A thin belly sheet closes the underside of our tracked robot, and it needs backing across the hull. Please design the bar that does this.

It spans the 230 mm between the side plates' inner faces and lies on the sheet's inner face, which is the datum for height. Each side plate is 8 mm thick and has one countersunk hole for an M4 screw, 6 mm above the datum. Cables pass over it from 13 mm above the datum.

If the robot lands on a stone, up to 970 N comes up through the sheet, at worst in the middle of the bar. The inside of the hull is dry. Three go into each robot, 60 a year.

One screw at each end holds the bar up but doesn't clamp it against bending, so I treat it as simply supported. The moment in the middle is 970 N × 230 mm / 4 = 55.8 N m.

Height is worth most, and the cables allow 13 mm. I take 12 mm. With a width of 7 mm the section modulus is 7 × 12² / 6 = 168 mm³, and the stress is 332 MPa. 6061 would yield at about 275 MPa. 7075-T6 holds, with about 500.

The rest is simple: a plain bar milled from plate, with an M4 thread in each end, 6 mm up and so at half height. The 7 mm width leaves 1.5 mm of metal on either side of the thread. The threads are 10.5 mm deep, and a 16 mm screw reaches 8 mm into them.

The part in FreeCAD (millimetres):

```python
"""Belly rib."""

from math import radians, tan

import FreeCAD as App
import Part
from FreeCAD import Vector

PITCH = {2.5: 0.45, 3: 0.5, 4: 0.7, 5: 0.8, 6: 1.0, 8: 1.25, 12: 1.75}
HULL_HALF = 123
PLATE = 8
INNER = HULL_HALF - PLATE
RIB_W = 7
RIB_H = 12


def across(x, y, z, way=1):
    """A frame whose Z runs across the robot and whose X points to the rear."""
    turn = App.Rotation(Vector(0, 1, 0), Vector(0, 0, way), Vector(way, 0, 0), "ZXY")
    return App.Placement(Vector(x, y, z), turn)


RIB_SCREWS = [across(way * HULL_HALF, 0, RIB_H / 2, way) for way in (1, -1)]


def tapped(shape, at, d, depth, under=0):
    """A blind metric thread that starts so far under each place, with its core hole and the drill's point."""
    core, end = d - PITCH[d], -under - depth
    floor = end - 2 * PITCH[d]
    down = Vector(0, 0, -1)
    thread = Part.makeCylinder(d / 2, depth, Vector(0, 0, -under), down)
    drill = Part.makeCylinder(core / 2, end - floor, Vector(0, 0, end), down)
    point = Part.makeCone(core / 2, 0, core / 2 * tan(radians(20)), Vector(0, 0, floor), down)
    hole = thread.multiFuse([drill, point])
    for place in at:
        shape = shape.cut(hole.transformed(place.toMatrix()))
    return shape


def make_belly_rib():
    """Backs the belly from side plate to side plate."""
    rib = Part.makeBox(2 * INNER, RIB_W, RIB_H, Vector(-INNER, -RIB_W / 2, 0))
    rib = tapped(rib, RIB_SCREWS, 4, 10.5, PLATE)
    return rib.removeSplitter()


result = make_belly_rib()
Part.show(result)
```
